This half of an outdoor 1500 V fuse holder takes a solar lead's plug: from its face, an 8.0 mm barrel reaches 22.5 deep, a sealed 9.2 step needs a 9.7 mouth 5 deep, and two arms 5 wide, 12 to 15 across, hook outward to 16.4 at 7.15. Inside, a contact has a 6 mm collar at 23 to 24.4 and a 4.4 shank to 28, joined to a clip (six jaws 3.2 wide, within 13 across, dished 0.5 into a floor at 28.5) that grips a fuse with 10.3 caps from 29.2 to 114.2. The other half's 26 mm collar closes down to 60, seals at 18.4 across on a 15.5 x 1.5 O-ring at 78.5, and has two slots 9.5 wide with sills 22 across at 67; both joints hold 80 N and open only with a tool, from -40 to +85 °C, 200,000 a year.

The housing insulates, seals and carries 80 N at both ends, so it is one injection moulding in flame-retardant polycarbonate.

- **Plug end:** six ribs hold the bore at 8.1 mm so that a side pull can't rock the barrel off its seal; between them the bore is drafted to 8.4. Windows with sills at 7 catch the barbs, and a bar across each keeps fingers off.
- **Thick end:** drafted pockets core it, leaving sleeves round the bore.
- **Chamber:** six ribs, 1.8 wide, stand between the clip's jaws on a 10.6 circle and guide the fuse.
- **Joint:** a spigot 22 long and 18.1 across carries the O-ring on a 16 mm root, which leaves a 1.0 mm wall. Two catches, 9 x 1.1, hook 0.7 over the sills. Flats on the spigot lie 1.3 behind them, enough room to bend clear. Barbs and sills slope 15°, so a pull draws them together.

The model, in build123d:

```python
"""Receptacle housing."""

from math import radians, tan
from build123d import *

END_D, GRIP_D, COLLAR_D = 18, 20.2, 26
RIBBED_L, RECEPTACLE_STRAIGHT, SEAM = 27, (48, 53.5), 60
FLANGE_H, FLANGE_LAND, RIM_R, EDGE, LEAD_IN = 2, 1, 2, 0.3, 1
DRAFT, BORE_DRAFT, FLANGE_DRAFT, FLANK_DRAFT = 1, 0.55, 2, 4
FLUTES = 12
RECEPTACLE_FLUTE = [(26.5, 8.9, 1), (30, 9, 1.6), (34, 9.2, 2.2), (38, 9.2, 2.6), (42, 9.2, 2.8),
                    (46, 9.2, 3), (50, 9.2, 2.9), (53, 9.4, 2.7), (55.5, 10.2, 2), (57.5, 12, 1.5)]
SLEEVE_D, NECK_D, WAIST_D, WAIST_Z = 12, 10.6, 15, 20.2
GROOVE_W, GROOVE_FLOOR, RAIL_X, RIB, POCKET_R = 4.2, 6.3, 3.5, 1.5, 0.5
END_WEB, WAIST_WEB, LATCH_SLOT_X = 8, 2, 5.7
MOUTH_D = 9.7
MOUTH_L = 5
BORE_D = 8.1
BORE_L = 23
PILOT_L = 3
BORE_RIBS, BORE_RIB_ARC = 6, 12
LATCH = dict(root=6, neck=6.5, tip=6.8, front=7.5, barb=0.7, width=5)
CATCH = dict(root=9.7, neck=9.7, tip=10, front=10.8, barb=0.9, width=9)
ARM_L, ARM_FOOT, ARM_TIP, BARB_LAND = 10.5, 0.4, 0.4, 0.8
ARM_PLAY, ARM_SIDE_PLAY, OVERTRAVEL = 0.2, 0.5, 0.15
HOOK = 15  # barbs and sills are undercut by this angle, so that a pull draws them together
SILL, LATCH_LINTEL, CATCH_LINTEL = 7, 12.2, 12.8
LATCH_BAR_X = 8.3
BAR_W = 2.5
BARB_Z = SILL + OVERTRAVEL
SPIGOT_D = 18.1
SPIGOT_L = 22
SPIGOT_FLAT = 8.4
LAND_D = 18.3
CHAMBER_D = 13
CHAMBER_FLOOR = 28.5
GUIDE_D = 10.6
GUIDE_W = 1.8
GUIDE_RAMP = 20
RECEPTACLE_GUIDE_L = 47.5
GUIDE_TURN = 180 / FLUTES
RECEPTACLE_L = SEAM + SPIGOT_L
RING_GROOVE_W = 1.9
RING_GROOVE_R = 0.3
JOINT_ROOT_D = 16
JOINT_RING_Z = SEAM + 18.5
DISH_D = 5.4
DISH_H = 0.5
JAWS = 6
SHANK_D, SEAT_PLAY, END_FLOAT = 4.4, 0.1, 0.2
PIN_COLLAR_D = 6
PIN_COLLAR_H = 1.4
PIN_Z = CHAMBER_FLOOR - DISH_H
PIN_SHANK_L = PIN_Z - BORE_L - PIN_COLLAR_H


def drafted(length, angle=BORE_DRAFT):
    return length * tan(radians(angle))


def revolved(points):
    """The solid between the axis and an outline of radii and heights."""
    with BuildPart() as solid:
        with BuildSketch(Plane.XZ):
            Polygon((0, points[0][1]), *points, (0, points[-1][1]), align=None)
        revolve(axis=Axis.Z)
    return solid.part


def ring_groove(r, root_d, z):
    """Corners of an O-ring's groove in a wall of radius r, going up."""
    half, flank = RING_GROOVE_W / 2, drafted(r - root_d / 2, FLANK_DRAFT)
    return [(r, z - half - flank), (root_d / 2, z - half), (root_d / 2, z + half), (r, z + half + flank)]


def groove_root(sketch, root_d):
    return [corner for corner in sketch.vertices() if abs(corner.X - root_d / 2) < 1e-6]


def flutes(rows):
    """The scoops round a grip."""
    with BuildPart() as flute:
        for z, floor, r in rows:
            with BuildSketch(Plane.XY.offset(z)), Locations((floor + r, 0)):
                Circle(r)
        loft()
    return [Rot(Z=(k + 0.5) * 360 / FLUTES) * flute.part for k in range(FLUTES)]


def arms(z, root, neck, tip, front, barb, width):
    """Two sprung arms with hooked outward barbs, standing on height z."""
    with BuildPart() as pair:
        with BuildSketch(Plane.XZ), Locations((0, z)):
            Polygon((root, ARM_FOOT), (root - EDGE, -EDGE), (front + EDGE, -EDGE), (front, ARM_FOOT),
                    (front, BARB_Z + drafted(barb, HOOK)), (front + barb, BARB_Z), (front + barb, BARB_Z + BARB_LAND),
                    (tip + ARM_TIP, ARM_L), (tip, ARM_L), (neck, SILL), align=None)
        extrude(amount=width / 2, taper=BORE_DRAFT)
        mirror(about=Plane.XZ)
        mirror(about=Plane.YZ)
    return pair.part


def channels(length, back, arm):
    """Two ways for a pair of arms, from a housing's end up into its windows."""
    front = arm["front"] + ARM_PLAY - drafted(length - SILL)
    with BuildPart() as ways:
        with BuildSketch(Plane.XY.offset(length)), PolarLocations(back, 2):
            Rectangle(front - back, arm["width"] + ARM_SIDE_PLAY, align=(Align.MIN, Align.CENTER))
        extrude(amount=-length, taper=-BORE_DRAFT)
    return ways.part


def guide_ribs(floor, length):
    """Ribs that rise from a chamber's floor between the clip's jaws; they lead the fuse in and bear its side load."""
    depth = (LAND_D - GUIDE_D) / 2
    ramp = depth / tan(radians(GUIDE_RAMP))
    with BuildPart() as ribs:
        with BuildSketch(floor), PolarLocations(GUIDE_D / 2, JAWS):
            Rectangle(depth, GUIDE_W, align=(Align.MIN, Align.CENTER))
        extrude(amount=length + ramp, taper=BORE_DRAFT)
        with Locations(floor.offset(length)):
            Cone(GUIDE_D / 2, LAND_D / 2, ramp, align=(Align.CENTER, Align.CENTER, Align.MIN), mode=Mode.SUBTRACT)
    return Rot(Z=GUIDE_TURN) * ribs.part


def bore_ribs():
    """Low straight ribs hold the drafted bore at BORE_D, so that a side pull can't rock the nose off its seal."""
    crest, root = BORE_D / 2, BORE_D / 2 + EDGE
    with BuildPart() as rib:
        with BuildSketch(Plane.XZ):
            Polygon((root, MOUTH_L), (root, BORE_L), (crest, BORE_L), (crest, MOUTH_L + LEAD_IN / 2), align=None)
        revolve(axis=Axis.Z, revolution_arc=BORE_RIB_ARC)
    return [Rot(Z=k * 360 / BORE_RIBS - BORE_RIB_ARC / 2) * rib.part for k in range(BORE_RIBS)]


def contact_seat(floor, way, shank_l, head_d):
    """Corners from a chamber's floor, past the clip's dish and the contact's shank, to the ledge under its head."""
    dish, seat = DISH_D / 2 + EDGE, (SHANK_D + SEAT_PLAY) / 2
    sunk, ledge = floor + way * DISH_H, floor + way * (DISH_H + shank_l - END_FLOAT)
    return [(CHAMBER_D / 2, floor - way * LEAD_IN / 2), ((CHAMBER_D - LEAD_IN) / 2, floor), (dish + DISH_H, floor),
            (dish, sunk), (seat + drafted(shank_l), sunk), (seat, ledge), ((head_d + SEAT_PLAY) / 2, ledge)]


def pockets(x, z0, z1, web=0, web_x=0, sleeve=0, arm=None):
    """Four drafted pockets outside x; they leave a web from web_x outward, a round sleeve, and a sloped sill for an arm."""
    with BuildPart() as room:
        with BuildSketch(Plane.XZ), Locations((x, z0)):
            RectangleRounded(COLLAR_D / 2, z1 - z0, POCKET_R, align=Align.MIN)
        extrude(amount=COLLAR_D / 2, taper=-DRAFT)
        if arm:
            edge, top = arm["front"] + ARM_PLAY, z0 + drafted(LEAD_IN, HOOK)
            with BuildSketch(Plane.XZ):
                Polygon((edge - LEAD_IN, top), (web_x, z0 - drafted(web_x - edge, HOOK)), (web_x, top), align=None)
            extrude(amount=COLLAR_D / 2, taper=-DRAFT)
        if web:
            with Locations((web_x + COLLAR_D / 2, 0, z0)):
                Box(COLLAR_D, web, COLLAR_D, mode=Mode.SUBTRACT)
        if sleeve:
            with Locations((0, 0, z0)):
                Cylinder(sleeve / 2, COLLAR_D, mode=Mode.SUBTRACT)
        mirror(about=Plane.XZ)
        mirror(about=Plane.YZ)
    return room.part


def receptacle_hollow():
    mouth, slope, bore, pilot = MOUTH_D / 2, drafted(MOUTH_L / 2), BORE_D / 2, BORE_L - PILOT_L
    rim = CHAMBER_D / 2 + drafted(RECEPTACLE_L - CHAMBER_FLOOR)
    with BuildPart() as hollow:
        # Mouth and bore for the mating nose, contact seat and fuse chamber
        add(revolved([(mouth + LEAD_IN / 2, 0), (mouth + slope, LEAD_IN), (mouth - slope, MOUTH_L),
                      (bore + drafted(pilot - MOUTH_L), MOUTH_L), (bore, pilot), (bore, BORE_L), (PIN_COLLAR_D / 2 + EDGE, BORE_L),
                      *reversed(contact_seat(CHAMBER_FLOOR, -1, PIN_SHANK_L, PIN_COLLAR_D)),
                      (rim, RECEPTACLE_L - LEAD_IN), (rim + EDGE, RECEPTACLE_L)]))
        add(bore_ribs(), mode=Mode.SUBTRACT)
        add(guide_ribs(Plane.XY.offset(CHAMBER_FLOOR), RECEPTACLE_GUIDE_L), mode=Mode.SUBTRACT)
        add(channels(SILL + EDGE, LATCH_SLOT_X, LATCH))
    return hollow.part


flange, grip, end, spigot = COLLAR_D / 2, GRIP_D / 2, END_D / 2, SPIGOT_D / 2
foot = spigot + drafted(SPIGOT_L)
with BuildPart() as housing:
    with BuildSketch(Plane.XZ) as section:
        with BuildLine():
            face = Polyline((0, 0), (end - EDGE, 0), (end, EDGE), (end, LATCH_LINTEL + RIB))
            waist = ThreePointArc(face @ 1, (WAIST_D / 2, WAIST_Z), (end, RIBBED_L))
            straight = Line(*[(grip, z) for z in RECEPTACLE_STRAIGHT])
            TangentArc(straight @ 0, waist @ 1, tangent=(0, -1))
            flare = TangentArc(straight @ 1, (flange - EDGE, SEAM - FLANGE_H), tangent=(0, 1))
            rim = RadiusArc(flare @ 1, (flange, SEAM - FLANGE_LAND), -RIM_R)
            Polyline(rim @ 1, (flange, SEAM - drafted(flange - foot, FLANGE_DRAFT)), (foot, SEAM),
                     *ring_groove(spigot, JOINT_ROOT_D, JOINT_RING_Z), (spigot, RECEPTACLE_L - LEAD_IN),
                     (spigot - LEAD_IN / 2, RECEPTACLE_L), (0, RECEPTACLE_L), (0, 0))
        make_face()
        fillet(groove_root(section, JOINT_ROOT_D), RING_GROOVE_R)
    revolve(axis=Axis.Z)
    add(flutes(RECEPTACLE_FLUTE), mode=Mode.SUBTRACT)
    # Ribbed end: end pockets, latch windows, two rows of pockets in the waist, grooves between the rails
    add([pockets(RAIL_X, RIB, SILL - RIB, END_WEB, sleeve=SLEEVE_D),
         pockets(RAIL_X, SILL, LATCH_LINTEL, BAR_W, LATCH_BAR_X, sleeve=NECK_D, arm=LATCH),
         pockets(RAIL_X, LATCH_LINTEL + RIB, WAIST_Z - RIB / 2, WAIST_WEB, sleeve=NECK_D),
         pockets(RAIL_X, WAIST_Z + RIB / 2, RIBBED_L, WAIST_WEB, sleeve=NECK_D)], mode=Mode.SUBTRACT)
    for side in (Plane.XZ, -Plane.XZ):
        with BuildSketch(side.offset(GROOVE_FLOOR)):
            Rectangle(GROOVE_W, 2 * RIBBED_L)
        extrude(amount=end, taper=-DRAFT, mode=Mode.SUBTRACT)
    # Flats on the spigot give the catches room to bend
    add(pockets(SPIGOT_FLAT, SEAM + RIB, SEAM + CATCH_LINTEL), mode=Mode.SUBTRACT)
    add(receptacle_hollow(), mode=Mode.SUBTRACT)
    add(arms(SEAM, **CATCH))

result = housing.part
```
